Three drop-down doors on a laser cutter turn on hidden pins, one at each lower corner. The pin must be removable with a spanner from inside the cabinet, and one type should serve every door.

- It is held in an M5 weld nut whose thread is 4.7 mm long.
- A 1 mm washer lies on the nut's outer face.
- From that face to the door's rim is 8.5 mm on the side doors and 6.7 mm on the front door.
- The rim is 1.2 mm thick, with a 4.2 mm hole. The thread must not touch it.
- Each door can slide 1.5 mm sideways, either way, before it meets the frame.
- Load: 50 N across the pin, with a tug on the open door; a quarter turn, a few times a day.
- Indoors, with some smoke.
- 2,400 a year.

Everything hangs on the pin getting through the nut. An M5 nut's bore is about 4.1 mm, so the pin is 3.9 mm, which also turns freely in the door's 4.2 mm hole.

Lengths count from under the head, 1 mm above the nut. The thread ends at 6 mm. The nearer rim starts at 7.7 mm while the door hangs in the middle, but the front door can slide 1.5 mm, which brings its rim to 6.2 mm. A thread to 7.2 mm would miss the rim of a centred door by 0.5 mm, yet reach 1 mm too far for one that has slid over, and the rim would rub against its end. At 6 mm it stays 0.2 mm clear. Its taper starts at 5.45 mm, which leaves 4.25 mm of full thread in the nut. The farther rim ends at 10.7 mm, or 12.2 mm with the door slid over, and the pin is full size to 13.5 mm. So one screw fits all doors.

On a side door that has slid over, 50 N acts about 6.15 mm beyond the last full thread: 308 N mm on a 4 mm thread root is about 49 MPa, which is low for steel.

It is turned from 8 mm hexagon bar, so the head needs no milling. Free-cutting steel suits thousands of small turned parts. A relief under the head lets the thread run out and the head seat. Zinc plating keeps rust off.

The part in CadQuery (millimetres):

```python
"""Pivot screw."""

import math

import cadquery as cq

PIVOT_HEAD = (8, 3.5)
PIVOT_SHANK, PIVOT_RELIEF = [(3, -14), (3.9, -13.5), (3.9, -6), (5, -5.45), (5, 0)], (3.9, 5, -1.2, 0)

flats, height = PIVOT_HEAD
head = cq.Workplane("XY").polygon(6, flats / math.cos(math.pi / 6)).extrude(height)

shank = (
    cq.Workplane("XZ")
    .polyline([(0, PIVOT_SHANK[0][1]), *[(d / 2, z) for d, z in PIVOT_SHANK], (0, PIVOT_SHANK[-1][1])])
    .close()
    .revolve(360, (0, 0), (0, 1))
)

# A ring turned out between two diameters.
d, other, start, end = PIVOT_RELIEF
relief = cq.Workplane("XY", origin=(0, 0, start)).circle(other / 2).circle(d / 2).extrude(end - start)

result = head.union(shank.cut(relief))
```
